Hollow motor shaft for a robot's wrist joint, turning at up to 4,800 rpm round a 12 mm cable tube that turns slowly with the joint's output. Everything below sits on it; z runs from its front end.

- Gear's wave generator: slips 2.9 mm over the front, 25 mm bore, four M2 x 10 screws on a 21.5 mm circle that enter the shaft by 3.4 mm.
- Bearing 12 x 18 x 4, inside the front end, steadies the cable tube.
- Bearing 25 x 37 x 7 from z = 2.9, clamped by the generator.
- Magnet rotor, 26 mm bore, z = 11.9 to 29.9, bonded.
- Bearing 20 x 32 x 7 from z = 30.9.
- Brake disc, z = 40.4 to 52.4, must slide but not turn: bore 19.66 mm with a flat 8.83 mm off the axis.
- Encoder ring, 17.5 mm bore, z = 53.9 to 60.2.

Torque: 1.2 N·m peak, brake 0.4. Needed: 450 a year.

Seven things sit on 60 mm of hollow shaft, so the walls are thin: 1.2 mm under the encoder ring. I turn it from 42CrMo4, which keeps such walls stiff and holds M2 threads, and grind the bearing seats.

Behind a 30 mm collar the diameters fall, so rotor, rear bearing, brake disc and encoder ring all go on from the rear. The collar stops the rotor; a 28 mm step beside it stops the front bearing. The rotor's seat is 25.94 mm, which leaves 0.03 mm for glue.

The 15 mm bore clears the cable tube by 1.5 mm all round. At the front it opens to 17.99 mm, a light press for the small bearing, with a 3.5 mm wall round it for the M2 threads. At 1.2 N·m each screw takes 28 N.

The front 3.1 mm is 24.99 mm, so the generator's 25 mm bore slips on with 0.01 mm of play. At 25.01 mm, the size of the bearing's seat behind it, the bore would be 0.01 mm too tight. The seat begins 0.2 mm behind the generator's end, under the chamfer of the bearing's inner ring, so the generator reaches that ring and clamps it.

The brake's flat is 8.8 mm off the axis, so the disc slides with 0.03 mm of play. It is longer than the disc at both ends, and the disc can't jam on its end.

The model, in FreeCAD:

```python
"""Small rotor shaft. z counts from the output face of the joint's housing, so the shaft's front end lies at z = 40.6."""

import FreeCAD as App
import Part
from FreeCAD import Vector
import math

FIT, BOND = 0.04, 0.06  # play of a finish-turned spigot in its H7 bore, and of a bonded seat
RING_PRESS = 0.01
SLIP = 0.01  # play of the wave generator's bore on the shaft's front end
READER_H = 4.5
MOTOR_RING_H = 6.3


class SMALL:
    """One size of joint, and the places and diameters that follow from it. z runs from the housing's output face toward the joint's rear."""
    spline_z, spline_w = 34, 7.5
    wave_screw = (2, 10)
    front, rear, steady, shaft_bore = (25, 37, 7), (20, 32, 7), (12, 18, 4), 15
    stack, winding, rotor_bore, rim_z = 14, 4, 26, 84
    standoff = 15

    case_z = spline_z + spline_w
    front_z = case_z + 2
    nose_z = front_z - 2.9
    stack_z = front_z + front[2] + winding
    rear_z = stack_z + stack + 3
    brake_z = rear_z + rear[2] + 1.5
    board_z = rim_z + standoff
    motor_ring_z = board_z - READER_H
    motor_ring_bore = rear[0] - 2.5


PITCH = {2: 0.4, 3: 0.5, 4: 0.7, 5: 0.8, 6: 1, 8: 1.25, 10: 1.5}
TAP_DRILL = {2: 1.6, 3: 2.5, 4: 3.3, 5: 4.2, 6: 5, 8: 6.8, 10: 8.5}


def ring(pcd, count, z=0):
    """Places on a bolt circle. They straddle the x axis."""
    angles = [math.radians((180 + 360 * k) / count) for k in range(count)]
    return [Vector(pcd / 2 * math.cos(a), pcd / 2 * math.sin(a), z) for a in angles]


def half_section(*corners):
    """Half the section of a turned piece from (diameter, z) or (diameter, z, chamfer)."""
    points, outline = [Vector(c[0] / 2, 0, c[1]) for c in corners], []
    for k, corner in enumerate(corners):
        if len(corner) > 2:
            for n in (points[k - 1], points[(k + 1) % len(points)]):
                outline.append(points[k] + (n - points[k]).normalize() * corner[2])
        else:
            outline.append(points[k])
    return Part.Face(Part.makePolygon(outline + [outline[0]]))


def block(x, y, z):
    """A box between the limits x, y and z."""
    return Part.makeBox(x[1] - x[0], y[1] - y[0], z[1] - z[0], Vector(x[0], y[0], z[0]))


def drilled(shape, places, d, depth):
    """Holes that run up from their places."""
    for place in places:
        shape = shape.cut(Part.makeCylinder(d / 2, depth, place))
    return shape


def tapped(shape, places, d, depth):
    """Blind threads, drilled three pitches deeper."""
    shape = drilled(shape, places, d, depth)
    return drilled(shape, places, TAP_DRILL[d], depth + 3 * PITCH[d])


def wave_screws(j, z):
    return ring((j.front[0] + j.steady[1]) / 2, 4, z)


j = SMALL

front, rear, seat = j.front[0], j.rear[0], j.rotor_bore - BOND
nose, shoulder, collar, tail = j.nose_z, j.front_z + j.front[2], j.stack_z - 2, j.motor_ring_z
pocket, floor, end = j.steady[1], nose + j.steady[2], tail + MOTOR_RING_H
step = j.front_z + 0.2  # the front bearing's press seat begins under the chamfer of its ring, clear of the wave generator

section = half_section(
    (j.shaft_bore, floor + 0.5), (pocket - 2, floor + 0.5), (pocket - 2, floor), (pocket - RING_PRESS, floor), (pocket - RING_PRESS, nose, 0.3),
    (front - SLIP, nose, 0.4), (front - SLIP, step), (front + RING_PRESS, step), (front + RING_PRESS, shoulder), (front + 3, shoulder), (front + 3, shoulder + 0.8), (j.rotor_bore + 4, shoulder + 0.8),
    (j.rotor_bore + 4, collar), (seat, collar), (seat, j.rear_z - 1, 0.5), (rear + 3, j.rear_z - 1), (rear + 3, j.rear_z), (rear + RING_PRESS, j.rear_z), (rear + RING_PRESS, j.brake_z - 1),
    (rear - 0.4, j.brake_z), (rear - 0.4, tail), (j.motor_ring_bore - FIT, tail), (j.motor_ring_bore - FIT, end, 0.3), (j.shaft_bore, end))
shaft = section.revolve(Vector(0, 0, 0), Vector(0, 0, 1), 360)
shaft = shaft.cut(block((rear / 2 - 1.2, rear), (-rear, rear), (j.brake_z, tail)))  # the flat that turns the brake disc runs on past its hub
shaft = tapped(shaft, wave_screws(j, nose), j.wave_screw[0], j.wave_screw[1] - nose + j.spline_z + 0.8)

result = shaft
Part.show(result)
```
